Two driving wheels move a 2.3 kg robot vacuum. This part joins the soft tread to the axle; 60,000 are needed a year.

Datum: the middle of the tread's width, with outward positive.
- Tread: 60 mm outside, 15 mm wide, soft. It must not creep round or come off.
- Axle: a steel hexagon, 3.4 mm across flats and 10 mm long, from -5.5 to 4.5 mm. The wheel goes on from inboard and must stay on without play.
- The gearbox stands outboard, with its face at 8.3 mm. A bush boss 12 mm across reaches in to 5.5 mm on the axis, and a pin cap reaches in to 7.3 mm, 17.6 mm off the axis.
- Torque: 0.5 N m at stall. Load: 10 N steady, 30 N on landing.
- Floor dirt and hair.

Torque through a small hexagon decides the middle. The socket is 1 % under size and grips over 8 mm of length. At 0.5 N m the peak pressure on the flats is about 32 MPa, which ABS bears for the short time of a stall; a much shorter socket would yield. The last 2 mm open slightly, to lead the axle in.

The tread is moulded over the rim, so six keys, 3 mm wide and 1 mm proud, share 0.5 / 0.026 = 19 N and keep it from creeping. They do not hold it sideways: from a rim with keys alone, narrowing by 0.3 mm in diameter toward the gearbox, the tread could work its way off. A ridge round the middle, 0.8 mm proud and 2 mm wide, therefore stops it both ways. If the wheel skids sideways on landing, about 30 N bears on a quarter of the ridge's flank, some 30 mm²: 1 MPa, which a thermoplastic elastomer (TPE) withstands. The tread is moulded in a TPE grade that bonds to ABS, so that its edges stay down and hair can't creep under them. The hub's mould parts along the ridge, and the rim narrows from there by 0.16 mm in diameter toward each end.

The hub is an injection-moulded cup with a 2 mm face inboard, which keeps hair off the axle's end, and a 2 mm rim. Six thin spokes join rim and boss. The boss ends at 5.2 mm, 0.3 mm short of the gearbox, and the spokes at 2.5 mm, well clear of the pin cap. The open side draws straight from the mould.

The part in build123d (millimetres):

```python
"""Wheel hub."""

import math
from build123d import *

WALL = 2
DRAFT = 1
FINE = 0.6
COVE, SMALL_COVE = 1, 0.7  # the radius in the inside corners of thick and of thin walls
PRESS = 0.99  # a plastic seat is this much of the pin that is pressed into it
LIP = 0.8
SHAFT = 4
SHAFT_HEX = 3.4
HEX_LENGTH = 10
BUSH_LENGTH = 4
SEAT = 8
WHEEL_W = 15
RIM_R = 26
RIDGE = (0.8, 2)  # holds the tread sideways: how far it stands out of the rim, and its width
ARM_IN = 8.3
ARM_FLOOR = ARM_IN + WALL


def level(z):
    return Plane.XY.offset(z)


def lean(height, draft=FINE):
    return height * math.tan(math.radians(draft))


def pegs(spots, d, z0, z1, mode=Mode.ADD, draft=DRAFT):
    """Round bosses or cores, d across at z0, that narrow by their draft toward z1."""
    with BuildSketch(level(z0)) as sketch:
        with Locations(*spots):
            Circle(d / 2)
    extrude(sketch.sketch, z1 - z0, taper=draft, mode=mode)


def hollow(mouths, top, floor, angle, r):
    """Drafted pockets under the faces of a sketch, rounded into their floors."""
    for mouth in mouths.faces():
        with BuildPart() as room:
            extrude(mouth, floor - top, dir=(0, 0, 1))
            draft(room.faces().filter_by(Plane.XY, reverse=True), level(top), -angle)
            fillet(room.edges().group_by(Axis.Z)[0], r)
        add(room.part, mode=Mode.SUBTRACT)


def hex_socket(z0, z1, flats=SHAFT_HEX * PRESS, draft=0):
    with BuildSketch(level(z0)) as socket:
        RegularPolygon(flats / 2, 6, major_radius=False)
    extrude(socket.sketch, z1 - z0, taper=draft, mode=Mode.SUBTRACT)


def wheel_rim(mode=Mode.ADD):
    """The hub's outside, with six keys and a ridge for the tread. The mould parts along the ridge, and the rim narrows from there to both ends."""
    with BuildSketch(level(0)) as keys:
        with PolarLocations(RIM_R, 6):
            Rectangle(2, 3)
    for s in (1, -1):
        pegs([(0, 0)], 2 * RIM_R, 0, s * WHEEL_W / 2, mode, FINE)
        pegs([(0, 0)], 2 * (RIM_R + RIDGE[0]), 0, s * RIDGE[1] / 2, mode)
        extrude(keys.sketch, s * WHEEL_W / 2, taper=FINE, mode=mode)


face, middle = -WHEEL_W / 2, [(0, 0)]
bore, boss, boss_top, spoke_top = RIM_R - 2, 4, ARM_FLOOR - BUSH_LENGTH - LIP - 0.3, face + WALL + 8
with BuildPart() as hub:
    wheel_rim()
    with BuildSketch(level(-face), mode=Mode.PRIVATE) as bays:  # between the six spokes
        Circle(bore)
        Circle(boss, mode=Mode.SUBTRACT)
        with PolarLocations(RIM_R / 2, 6, 30):
            Rectangle(RIM_R, 1, mode=Mode.SUBTRACT)
        fillet(bays.vertices(), COVE)
    hollow(bays.sketch, -face, face + WALL, DRAFT, SMALL_COVE)
    with BuildSketch(Plane.XZ):  # boss and spokes stand back from the gearbox
        Polygon((0, -face), (0, boss_top), (boss + 1.5, boss_top), (boss + 4, spoke_top), (bore - 2.5, spoke_top), (bore + 0.3, -face), align=None)
    revolve(axis=Axis.Z, mode=Mode.SUBTRACT)
    hex_socket(face + WALL, face + WALL + SEAT)
    hex_socket(face + WALL + HEX_LENGTH, face + WALL + SEAT, SHAFT_HEX * PRESS + 2 * lean(HEX_LENGTH - SEAT), FINE)
    pegs(middle, SHAFT + 1.8, -face, face + WALL + HEX_LENGTH, Mode.SUBTRACT, 2 * DRAFT)

result = hub.part
```
